- Function: the rubbing layer in a slip clutch that protects the gearing of a turbine's flow regulator. One disc lies on each side of a steel gear wheel's web, backed by a steel plate.
- The clutch should slip at about 60 N m.
- A spring presses the stack with 7.5 kN. It allows 0.6 mm of wear over both discs before its force falls by an eighth.
- Everything is centred on a 44.96 mm shaft. The backing plates have a round face 112 mm in diameter, with arms beyond it.
- The faces run in gear grease. They normally stand still against each other, and slip only in an overload, at up to 53 rpm.
- Yearly need: 80.

What matters here is a steady slip torque after months without movement. Steel on steel could seize under load, so a bronze disc goes between the two.

With greased bronze at a friction of 0.1, two faces give 7.5 kN × 2 × 0.1 × 40 mm ≈ 60 N m. That mean radius comes from using nearly the whole round face: 110 mm outside, which stays 1 mm within its edge, and 45.4 mm inside, which clears the shaft by 0.2 mm. The pressure is only 7,500 N / 7,880 mm² = 0.95 MPa.

The disc is 1.5 mm thick. Its share of the allowed wear is 0.3 mm, so most of it is left when the spring needs resetting.

It has no tabs or screw holes. It may creep round with either neighbour, and the torque stays the same. A plain ring is quickly cut from sheet, and tumbling takes off the burr that would otherwise score the steel.

The part in CadQuery (millimetres):

```python
"""Friction disc."""

import cadquery as cq

NUT_SEAT_D = 45
SLIP_D = 112
LINING_T = 1.5

inner = NUT_SEAT_D + 0.4
outer = SLIP_D - 2
height = LINING_T

result = cq.Workplane("XY").circle(outer / 2).circle(inner / 2).extrude(height)
```
